Needed: a platform for the satellite receiver at the top of a small boat's mast, ten a year.
- The receiver is a flat puck, 54 mm across, 14 mm high and 32 g. It is stuck down with adhesive tape over its whole base, and must sit level.
- Its 4 mm cable leaves from the middle of the base and goes down inside the mast.
- The mast is an upright aluminium tube, 8 mm outside and 5 mm inside. The platform is bonded to its upper end.
- A snagged line may push the puck sideways with 20 N, at half its height.
- The receiver contains a compass, so nothing magnetic may be used.
- Sun, rain and salt spray.

A compass sits directly on this part, which rules out magnetic steel. Aluminium 6061-T6 is light enough for the top of a mast, takes anodising, and turns in one piece from bar.

The disc is 58 mm across, 2 mm more than the puck all round, so the tape has full support. It is 3 mm thick. Under it a hub, 13 mm across and 12 mm long, takes the mast in an 8.1 mm bore.

The bore stops at the disc, and only a 5 mm hole continues. The tube's end seats on that step, which sets the height, and the cable passes through a hole that matches the tube's own.

A 20 N push, 22 mm above the hub's lower end, gives 440 N mm. Taken by the 12 mm of glued length on the 8 mm tube, that presses on the glue with at most 6 × 440 / (8 × 12²) = 2.3 N/mm². Cured epoxy bears tens of N/mm², so the joint is ample.

CAD program (FreeCAD, mm):

```python
"""Mast dish, drawn upside down: z = 0 is the face that carries the receiver, and z runs down the mast."""

import FreeCAD as App
import Part
from FreeCAD import Vector

BORE_LEAD_IN = 0.4
MAST_D = 8
MAST_BORE = 5
MAST_PLAY = 0.1
DISH_D, DISH_T, DISH_HUB_D, DISH_HUB_H = 58, 3, 13, 12


def mouth(d, place, lead=BORE_LEAD_IN):
    """The chamfer at the mouth of a bore; the place's own z points out of it."""
    cone = Part.makeCone(d / 2 - lead, d / 2 + lead, 2 * lead, Vector(0, 0, -2 * lead))
    return cone.transformed(place.toMatrix())


def turned(*points):
    """The half section (r, z) of a round piece."""
    corners = [Vector(r, 0, z) for r, z in points]
    return Part.Face(Part.makePolygon(corners + corners[:1]))


def flanged_hub(flange_d, flange_t, hub_d, height):
    """The outline (r, z) of a flange with a hub on it, from the hub's end to the flange's far face; every edge but the last is broken 0.5."""
    r, h, c = flange_d / 2, hub_d / 2, 0.5
    return [(h - c, height), (h, height - c), (h, flange_t + 1), (h + 1, flange_t), (r - c, flange_t), (r, flange_t - c), (r, 0)]


section = turned((0, 0), *flanged_hub(DISH_D, DISH_T, DISH_HUB_D, DISH_T + DISH_HUB_H)[::-1], (0, DISH_T + DISH_HUB_H))
dish = section.revolve(Vector(0, 0, 0), Vector(0, 0, 1), 360)
dish = dish.cut(Part.makeCylinder(MAST_BORE / 2, DISH_T))
dish = dish.cut(Part.makeCylinder((MAST_D + MAST_PLAY) / 2, DISH_HUB_H, Vector(0, 0, DISH_T)))
dish = dish.cut(mouth(MAST_D + MAST_PLAY, App.Placement(Vector(0, 0, DISH_T + DISH_HUB_H), App.Rotation())))

result = dish.removeSplitter()
Part.show(result)
```
